House a six-port rotary valve. One machine has two, one turned by hand and one by motor, and both should use this part: 500 a year.

From the mounting face: it is held on 2 mm sheet with a 16.2 mm hole and four 3.4 mm holes on a 26 mm circle. Inside, a threaded adjuster, M12x1 with a 20 mm head, pushes disc springs, a thrust bearing and a 20 mm stem disc against the rotor, with 1.3 kN. The head's underside is at 5.85 and must be able to back off. The rotor seals at 29.5 against a stator with a 20.45 mm spigot, 2.5 long, three M4 screws on 35 mm and a 2.5 mm dowel on the same circle.

A 3 mm pin at 22.5 must stop the stem. Seen from the stator and counted anticlockwise, the pin is at 90 degrees, the stator's screws at 30, 150 and 270, its dowel at 330, and the sheet's four 3.4 mm holes at 45, 135, 225 and 315. Pin and dowel must keep these angles, or the rotor's grooves miss the stator's ports at the stops. Solvent that escapes at the rotor, between 25.5 and 29.5, must show outside.

High-pressure liquid stays between rotor and stator, so the housing can be aluminium 6061, turned from bar, drilled and anodised.

The inner stack sets the length. The floor is 5 mm, which leaves the adjuster 0.85 to back off, and the body ends at 32, where the stator's flange seats. One 20.5 mm bore takes disc and rotor and centres the stator. A 16 mm pilot fills the hole in the sheet.

The M12x1 thread runs through pilot and floor, 7 mm in all, which is ample for 1.3 kN. The outside is 44 mm, so the M4 threads on the 35 mm circle lie in solid wall.

The dowel hole stands between two screws, so the stator fits one way round only. The stop pin is pressed into a 2.98 mm hole. A 2 mm hole right across at 27.5 lets a leak out beside the rotor.

CAD program (OpenSCAD, mm):

```openscad
// Valve body.

$fn = 96;
eps = 0.01;

PITCH = [[3, 0.5], [4, 0.7]];
PRESS = 0.02;
SHEET = 2;
RETAINER = 12;
VALVE_D = 44;
VALVE_L = 32;
VALVE_PILOT = 16;
VALVE_PCD = 26;
VALVE_BORE = 20.5;
VALVE_FLOOR = 5;
DISC_Z = 19.5;
DISC_T = 6;
ROTOR_T = 4;
ROTOR_PIN_D = 2.5;
DOWEL_ANGLE = 330;
DOWEL_SUNK = 5;
WEEP_D = 2;
SEAL_Z = DISC_Z + DISC_T + ROTOR_T;
STATOR_PCD = 35;
STOP_PIN = 3;
STOP_Z = DISC_Z + DISC_T / 2;

function core_size(d) = round((d - lookup(d, PITCH) + 0.02) * 10) / 10;

// Cutter going up from z = 0.
module hole(d, depth) {
    translate([0, 0, -eps])
        cylinder(d = d, h = depth + eps);
}

// Blind threads, drilled three pitches deeper.
module tapped(d, depth) {
    hole(d, depth);
    hole(core_size(d), depth + 3 * lookup(d, PITCH));
}

// Places its children on a pitch circle.
module on_circle(diameter, count, first = 0, z = 0) {
    for (k = [0 : count - 1])
        rotate([0, 0, first + 360 * k / count])
            translate([diameter / 2, 0, z])
                children();
}

// Revolves the corners (diameter, z) about z.
module turned(profile) {
    rotate_extrude()
        polygon([for (p = profile) [p[0] / 2, p[1]]]);
}

VALVE_PROFILE = [
    // outside, rising
    [VALVE_PILOT - 0.6, -SHEET],
    [VALVE_PILOT, 0.3 - SHEET],
    [VALVE_PILOT, 0],
    [VALVE_D - 1, 0],
    [VALVE_D, 0.5],
    [VALVE_D, VALVE_L - 0.5],
    [VALVE_D - 1, VALVE_L],
    // bore, falling
    [VALVE_BORE + 1, VALVE_L],
    [VALVE_BORE, VALVE_L - 0.5],
    [VALVE_BORE, VALVE_FLOOR],
    [RETAINER, VALVE_FLOOR],
    [RETAINER, -SHEET]
];
WEEP_ANGLE = 60;

module valve_body() {
    difference() {
        turned(VALVE_PROFILE);

        on_circle(VALVE_PCD, 4, 45)
            tapped(3, 6);

        on_circle(STATOR_PCD, 3, 30, VALVE_L)
            rotate([180, 0, 0])
                tapped(4, 8);

        // stator dowel
        on_circle(STATOR_PCD, 1, DOWEL_ANGLE, VALVE_L)
            rotate([180, 0, 0])
                hole(ROTOR_PIN_D - PRESS, DOWEL_SUNK);

        // stop pin, through the +y wall
        translate([0, 0, STOP_Z])
            rotate([-90, 0, 0])
                cylinder(d = STOP_PIN - PRESS, h = VALVE_D / 2 + eps);

        // weep hole, through both walls
        translate([0, 0, SEAL_Z - ROTOR_T / 2])
            rotate([0, 90, WEEP_ANGLE])
                cylinder(d = WEEP_D, h = VALVE_D + 2 * eps, center = true);
    }
}

valve_body();
```
